Some pilots add their own radio receiver to our quadcopter. Its T antenna, in a sleeve 4 mm across, should lie crosswise under the nose, held at two places. Design the holder; a craft has two, so 600 a year.

It hangs on a round crossbar, 5 mm in diameter and 21 mm long between two plates, whose axis is 12.6 mm above the ground. The bar's ends are free during assembly, so the holder can slide on from there. The edge of a deck lies 6.3 mm behind the bar's axis. The antenna should sit ahead of the bar and below it, and the holder must stay at least 2 mm off the ground.

The antenna weighs a gram or two. The holder must not turn or wander on the bar in flight, also when it is empty. Grass will pull at it.

Two round eyes joined by a short link do this without a fastener. The clip is printed in PA12, lying flat, so both eyes come out round and a pull runs along the layers.

The eye for the bar has a 4.8 mm bore. Nylon stretches little, so a 0.8 mm slit lets the eye spring open by about 0.6 mm on the 5 mm bar, and it grips. The bore is held to ±0.11 mm, so that even the largest one is still tight. A lead-in at one end helps it on.

The second eye lies 5.9 mm ahead and 5.8 mm below, with a 4.2 mm bore, so the 4 mm sleeve slides in. The link is 7.4 mm wide, which leaves 1.3 mm of wall round the larger bore and keeps the clip 3.1 mm off the ground. At 5 mm wide, two clips leave half the bar free between them.

CAD program (OpenSCAD, mm):

```openscad
// Antenna clip. A link with two eyes. One grips the chin crossbar; the other stays empty until the pilot adds a receiver with its T antenna.
//
// Drawn lying flat, as printed. The origin is on the bar's axis; on the craft, +x points to the rear, +y up, and z runs along the bar.

$fn = 96;
eps = 0.01;

POST_D = 5;
// a bore is this much tighter than what it holds, and springs open at its slit
GRIP = 0.2;
LEAD_IN = 0.5;
// the slit looks to the rear and this many degrees down
SLIT = 0.8;
SLIT_TURN = 15;
SLEEVE_BORE = POST_D - GRIP;
CLIP_W = 5;
CLIP_D = 7.4;
CLIP_EYE = [-5.9, -5.8];
CLIP_BORE = 4.2;

// What is cut out for a bore that grips: a lead-in at z = 0, and a slit toward +x.
module split_bore(d, length, slit_length) {
    rotate_extrude()
        polygon([
            [0, -eps],
            [d / 2 + LEAD_IN + eps, -eps],
            [d / 2, LEAD_IN],
            [d / 2, length + eps],
            [0, length + eps]
        ]);
    translate([0, -SLIT / 2, -eps])
        cube([d / 2 + 2.2, SLIT, slit_length + 2 * eps]);
}

module clip() {
    difference() {
        linear_extrude(CLIP_W)
            hull() {
                circle(d = CLIP_D);
                translate(CLIP_EYE) circle(d = CLIP_D);
            }
        translate([CLIP_EYE[0], CLIP_EYE[1], -eps])
            cylinder(d = CLIP_BORE, h = CLIP_W + 2 * eps);
        rotate([0, 0, -SLIT_TURN])
            split_bore(SLEEVE_BORE, CLIP_W, CLIP_W); // slit toward the rear
    }
}

clip();
```
